- The gripping surface at the end of a robot's middle finger.
- It fits over a rigid PC-ABS stem, is put on from the tip and is glued there. Distances are from the finger's last joint.
- Stem: 9.8 mm wide and 12 mm deep at 5 mm, tapering to 7.6 by 4.6 mm at its end, 39.7 mm out.
- On the back, a smooth rigid panel runs up to about 30 mm. On the gripping side the rigid part stops at about 7 mm. The outside should run on flush from both.
- The finger is about 12 mm wide there, and its tip must stay within 50 mm of the joint.
- Load: 10 N on the gripping side, 38.7 mm out, on tools, handles and small parts that may be oily.
- Dry rooms, up to 40 °C.
- 1,000 a year.

Oily handles decide the material: nitrile rubber, moulded as one sleeve. It wraps the whole tip and runs down the gripping side, and follows the stem's taper inside so that it slides on and seats without play. The taper alone would let it slip off again, so a flexible adhesive that takes on both nitrile rubber and PC-ABS bonds it all over the stem, down to the rim on the gripping side.

The end is a dome 48.7 mm from the joint. That leaves 9 mm of rubber beyond the stem, which yields round small parts in a pinch. On the stem's gripping side the rubber is only 1 to 2 mm thick up to about 26 mm from the joint, so the grip stays firm there; it grows to nearly 5 mm at the stem's end.

Seven arched ribs cross the gripping side, each 0.8 mm wide and 0.35 mm proud. Four lie near the tip, under the load point, and three near the joint, where a handle rests. The back has no ribs, and its edge slants to meet the rigid panel flush.

The part in CadQuery (millimetres):

```python
"""Long tip cap."""

import math
import cadquery as cq

LONG, USUAL = 48.7, 45.5
FINGER_RIB = 0.35
RIB_W = 0.8
TIP_DOME = 5.5
END_ROWS = [(2, -10.3, 4.3, 6), (8, -9.6, 4.8, 6), (16, -8.3, 5.2, 5.95), (24, -6.8, 5.1, 5.85), (30, -5.3, 6.4, 5.75), (35, -3.7, 7.7, 5.55), (40, -1.8, 8.2, 5.2)]
SPANS, DRAFT = 14, math.tan(math.radians(1.5))
FULLNESS = 2.7


def turned(point, angle, about=(0, 0)):
    """The point, given from `about`, turned counter-clockwise."""
    c, s = math.cos(math.radians(angle)), math.sin(math.radians(angle))
    return about[0] + point[0] * c - point[1] * s, about[1] + point[0] * s + point[1] * c


def heading(a, b):
    return math.degrees(math.atan2(b[1] - a[1], b[0] - a[0]))


def outline(workplane, *points):
    """A closed polygon through (x, y) or (x, y, corner radius)."""
    points = list(points)
    corners = []
    for before, p, after in zip(points[-1:] + points, points, points[1:] + points[:1]):
        if len(p) < 3:
            corners.append((p,))
            continue
        come = heading(before, p)
        turn = (heading(p, after) - come + 180) % 360 - 180
        r, leg = math.copysign(p[2], turn), p[2] * math.tan(math.radians(abs(turn) / 2))
        centre = turned((-leg, r), come, p)
        corners.append(tuple(turned((0, -r), come + turn * k / 2, centre) for k in range(3)))
    path = workplane.moveTo(*corners[0][0])
    for k, corner in enumerate(corners):
        if k:
            path = path.lineTo(*corner[0])
        if len(corner) == 3:
            path = path.threePointArc(corner[1], corner[2])
    return path.close()


def rect(z, x0, x1, y0, y1, r):
    return outline(cq.Workplane("XY", origin=(0, 0, z)), (x0, y0, r), (x1, y0, r), (x1, y1, r), (x0, y1, r))


def half_section(z, y0, y1, wide):
    """Half a superellipse at height z, from y1 over the width `wide` (toward -X if positive) to y0; it leans in from its widest line by the draft."""
    y, half, lean = (y0 + y1) / 2, (y1 - y0) / 2, DRAFT * abs(wide)
    fine = []
    for k in range(401):
        t = k * math.pi / 400
        rise = abs(math.sin(t)) ** (2 / FULLNESS) if 0 < k < 400 else 0
        across = math.copysign(abs(math.cos(t)) ** (2 / FULLNESS), math.cos(t))
        fine.append(cq.Vector(-wide * rise, y + (half - lean * rise) * across, z))
    run = [0]
    for a, b in zip(fine, fine[1:]):
        run.append(run[-1] + (b - a).Length)
    points, i = [fine[0]], 0
    for k in range(1, SPANS):
        s = run[-1] * k / SPANS
        while run[i + 1] <= s:
            i += 1
        points.append(fine[i] + (fine[i + 1] - fine[i]) * ((s - run[i]) / (run[i + 1] - run[i])))
    points.append(fine[-1])
    ways = [cq.Vector(-way * wide, -lean, 0).normalized() * (run[-1] / SPANS) for way in (1, -1)]
    return cq.Edge.makeSpline(points, tangents=ways, parameters=list(range(SPANS + 1)), scale=False)


def rounded_end(row, depth):
    """Rows that close the tip over `depth`, as a dome."""
    z, y0, y1, half = row
    y = (y0 + y1) / 2
    return [(z - depth * (1 - math.sqrt(1 - f * f)), y + (y0 - y) * f, y + (y1 - y) * f, half * f)
            for f in (1, 0.95, 0.87, 0.75, 0.6, 0.45, 0.3, 0.15)]


def even(rows, count):
    """Rows at even steps, on curves that pass through the given ones and never overshoot them."""
    steps = [math.hypot(b[0] - a[0], max(abs(v - u) for u, v in zip(a[1:], b[1:]))) for a, b in zip(rows, rows[1:])]
    rates = [[(v - u) / h for u, v in zip(a, b)] for a, b, h in zip(rows, rows[1:], steps)]
    slopes = [rates[0], *([2 * p * q / (p + q) if p * q > 0 else 0 for p, q in zip(a, b)] for a, b in zip(rates, rates[1:])), rates[-1]]
    out = []
    for i in range(count):
        s, k = i * sum(steps) / (count - 1), 0
        while k < len(steps) - 1 and s > steps[k]:
            s, k = s - steps[k], k + 1
        t, h = s / steps[k], steps[k]
        out.append([(1 + 2 * t) * (1 - t) ** 2 * a + t * (1 - t) ** 2 * h * p + t * t * (3 - 2 * t) * b + t * t * (t - 1) * h * q
                    for a, b, p, q in zip(rows[k], rows[k + 1], slopes[k], slopes[k + 1])])
    return out


def stretched(length):
    """The rows (z, low y, high y, half width) of an end segment up to its dome, with the outer part stretched to the finger's length."""
    return [(z if z <= 8 else 8 + (z - 8) * (length - TIP_DOME - 8) / (USUAL - TIP_DOME - 8), *rest) for z, *rest in END_ROWS]


def end_skin(length, inset=0):
    """The smooth, domed end segment, `inset` under its skin."""
    *rows, last = stretched(length)
    rows.append((length, *last[1:]))
    moved = []
    for k, row in enumerate(rows):
        a, b = rows[max(k - 1, 0)], rows[min(k + 1, len(rows) - 1)]
        low, high, half = (inset * math.hypot(1, (b[i] - a[i]) / (b[0] - a[0])) for i in (1, 2, 3))
        moved.append((row[0], row[1] + low, row[2] - high, row[3] - half))
    first, *middle, last = moved
    first = (first[0] - abs(inset) / 2, *first[1:])
    last = (last[0] - inset, *last[1:])
    rows = [first, *middle, *rounded_end(last, TIP_DOME - inset)]
    sections = [cq.Wire.assembleEdges([half_section(z, y0, y1, half), half_section(z, y0, y1, -half)])
                for z, y0, y1, half in even(rows, 30)]
    return cq.Workplane(obj=cq.Solid.makeLoft(sections))


def between(rows, x):
    a, b = next((a, b) for a, b in zip(rows, rows[1:]) if a[0] <= x <= b[0])
    return [u + (v - u) * (x - a[0]) / (b[0] - a[0]) for u, v in zip(a[1:], b[1:])]


def ribs(proud_skin, places, half):
    """Arched grip ribs across the palm side, at places along the finger: what they take in of a body that stands a little proud of the skin."""
    arches = cq.Workplane("XZ", origin=(0, 2, 0))
    for z in places:
        arches = (
            arches.moveTo(-half, z - 1.1)
            .threePointArc((0, z), (half, z - 1.1))
            .lineTo(half, z - 1.1 + RIB_W)
            .threePointArc((0, z + RIB_W), (-half, z - 1.1 + RIB_W))
            .close()
        )
    return arches.extrude(-12).intersect(proud_skin)


def end_plug(length):
    """The tapering stem of an end shell, on which the rubber cap is sleeved."""
    top = length - 9
    back = between(stretched(length), top)[0]
    low = rect(5, -4.9, 4.9, -8.5, 3.5, 4)
    high = rect(top, -3.8, 3.8, back + 1.5, 3.1, 2)
    return cq.Workplane(obj=cq.Solid.makeLoft([low.val(), high.val()], True))


def cap_zone(length):
    """Where rubber covers an end segment: the whole tip, and the palm side down to a rim above the joint."""
    top = 0.625 * length
    back = between(stretched(length), top)[0]
    zone = outline(cq.Workplane("YZ"), (12, 6.4), (1, 6.9, 4), (-3.4, 10, 5), (back + 4.2, top - 2.4, 4), (-13, top + 1.8), (-13, length + 3), (12, length + 3))
    face = cq.Face.makeFromWires(zone.val())
    right, left = (cq.Workplane(obj=cq.Solid.extrudeLinear(face, cq.Vector(x, -0.2, -0.2))) for x in (10, -10))
    return right.union(left).cut(end_plug(length))


def tip_cap(length):
    places = [9.5 + 3 * k for k in range(3)] + [length - 7 - 3 * k for k in range(4)]
    return (
        end_skin(length)
        .union(ribs(end_skin(length, -FINGER_RIB), places, 3.3))
        .intersect(cap_zone(length))
    )


result = tip_cap(LONG)
```
